A track's drive sprocket sits on a 25 mm shaft, and its side pull must not reach the gearbox that turns the shaft. Design the housing for the shaft's two sealed bearings, 25 × 52 × 15. It mounts on the outer face of an 8 mm plate with a 62 mm bore; the gearbox sits on the plate's other face, enters the same bore by 3 mm, and has four M8 threads on an 85 mm circle. From the plate's outer face, the sprocket's hub begins at 76 mm and its middle is at 98 mm. A jammed stone pulls there with 5.4 kN. Mud and water are normal, and two housings are made a year.

The bearings should stand as far apart as the 76 mm allows. The housing is 70 mm long, which leaves 6 mm for a collar on the shaft and puts the bearings' middles 55 mm apart.

It is turned from S235 bar. A 4 mm spigot enters the plate's bore and, with the gearbox's 3 mm, stays inside the 8 mm, so one bore centres both. The flange is 100 mm across and 10 mm thick, with four 9 mm holes; long screws clamp housing, plate and gearbox together. The stone's 5.4 kN × 98 mm pulls about 3.1 kN on each of the two far screws.

The body is 66 mm in diameter: 7 mm of wall round the bearings, and 3 mm clear of the screw heads. The outer rings slide in 52.01 mm seats and have 0.3 mm of end play, so the shoulders never squeeze the bearings.

The model, in FreeCAD:

```python
"""Bearing housing."""

import math
import FreeCAD as App
import Part
from FreeCAD import Vector

CLEAR = {3: 3.4, 4: 4.5, 5: 5.5, 6: 6.6, 8: 9, 10: 11}  # clearance holes, ISO 273 medium
LEAD = 0.5  # lead-in chamfer
PILOT_D, DRIVE_PCD, DRIVE_SCREW = 62, 85, 8
SHAFT_BEARING = (25, 52, 15)  # 6205
HOUSING_L = 70
HOUSING_D = 66
HOUSING_BORE = 46
FLANGE_D, FLANGE_T, SPIGOT = 100, 10, 4
HOUSING_PLAY, BEARING_FLOAT = 0.01, 0.3  # the standing rings slide in H7 seats, and have this play between the shoulders


def on_circle(d, count, first=45):
    return [(d / 2 * math.cos(a), d / 2 * math.sin(a)) for a in (math.radians(first + 360 * k / count) for k in range(count))]


def holes(shape, d, spots, top, deep):
    """Upright holes from the height top down."""
    return shape.cut([Part.makeCylinder(d / 2, deep, Vector(x, y, top - deep)) for x, y in spots])


def half_section(profile):
    """The face of a turned piece from its (radius, z) corners."""
    points = [Vector(r, 0, z) for r, z in profile]
    return Part.Face(Part.makePolygon(points + points[:1]))


HOUSING_SEAT, HOUSING_PILOT = (SHAFT_BEARING[1] + HOUSING_PLAY) / 2, (PILOT_D - 0.05) / 2
HOUSING_SHOULDER = SHAFT_BEARING[2] + BEARING_FLOAT
HOUSING_PROFILE = [
    (HOUSING_SEAT + 1, -SPIGOT), (HOUSING_PILOT - LEAD, -SPIGOT), (HOUSING_PILOT, LEAD - SPIGOT), (HOUSING_PILOT, 0), (FLANGE_D / 2, 0), (FLANGE_D / 2, FLANGE_T - LEAD),
    (FLANGE_D / 2 - LEAD, FLANGE_T), (HOUSING_D / 2, FLANGE_T), (HOUSING_D / 2, HOUSING_L - 1), (HOUSING_D / 2 - 1, HOUSING_L), (HOUSING_SEAT + 1, HOUSING_L), (HOUSING_SEAT, HOUSING_L - 1),
    (HOUSING_SEAT, HOUSING_L - SHAFT_BEARING[2]), (HOUSING_BORE / 2, HOUSING_L - SHAFT_BEARING[2]), (HOUSING_BORE / 2, HOUSING_SHOULDER), (HOUSING_SEAT, HOUSING_SHOULDER), (HOUSING_SEAT, 1 - SPIGOT)]

housing = half_section(HOUSING_PROFILE).revolve(Vector(0, 0, 0), Vector(0, 0, 1), 360)
housing = holes(housing, CLEAR[DRIVE_SCREW], on_circle(DRIVE_PCD, 4), FLANGE_T, FLANGE_T)

result = housing
Part.show(result)
```
